- Flexible strip behind the suction slot of a floor robot; it stops dirt that the air has missed. The slot is 65 mm wide.
- Datum: the floor, and the middle of the slit that the strip hangs through.
- Slit: 78.4 × 1.9 mm, in a plate whose underside is 6 mm and whose top is 8 mm above the floor.
- A clamp bar presses down behind the slit, from 1.2 to 2.6 mm behind its middle, and leaves 1.3 mm above the plate. Screw bosses, with the fillets at their feet, start 4 mm behind the middle.
- The robot may settle by 0.3 mm. The strip must not rub on a flat floor, because the drive has little pull to spare.
- It bends over crumbs and floor joints thousands of times.
- 100,000 a year.

The section is the same along the whole length, so the lip is extruded in TPE and cut to 78 mm. That passes the slit with 0.2 mm at each end and covers the suction slot with 6.5 mm to spare on both sides.

It has the shape of an upside-down L. A flange, 1.5 mm thick, lies on the plate and reaches 3.45 mm behind the slit's middle, past the clamp bar but short of the screw bosses. The bar leaves 1.3 mm, so it squeezes the flange by 0.2 mm and holds it along its length without holes.

The blade hangs free below the plate. It tapers from 1.5 mm at the plate to 0.8 mm at its tip, which spreads the bend along the blade. A push at the tip curves it most about 3 mm above the tip and only a tenth less at the slit, where the rubber is still strained most. The tip ends 0.6 mm above the floor, and still clears it by 0.3 mm once the robot has settled.

The model, in build123d:

```python
"""Lip."""

from build123d import *

WALL = 2
UNDER = 6  # floor clearance
FLOOR = UNDER + WALL
LIP_L = 78
LIP_T = 1.5
LIP_FLANGE = 4.2
LIP_EDGE = 0.8
LIP_CLEAR = 0.6


def outline(*corners):
    """A closed outline through corners (u, v) or (u, v, fillet radius)."""
    with BuildSketch() as sketch:
        Polygon(*[corner[:2] for corner in corners], align=None)
        for u, v, *radius in corners:
            if radius:
                fillet(sketch.vertices().sort_by_distance((u, v, 0))[0], radius[0])
    return sketch.sketch


with BuildPart() as lip:
    front, rear = -LIP_T / 2, LIP_T / 2
    section = outline((front, LIP_CLEAR, 0.3), (front + LIP_EDGE, LIP_CLEAR, 0.3), (rear, UNDER), (rear, FLOOR), (front + LIP_FLANGE, FLOOR),
                      (front + LIP_FLANGE, FLOOR + LIP_T), (front, FLOOR + LIP_T))
    extrude(Plane.YZ * section, LIP_L / 2, both=True)

result = lip.part
```
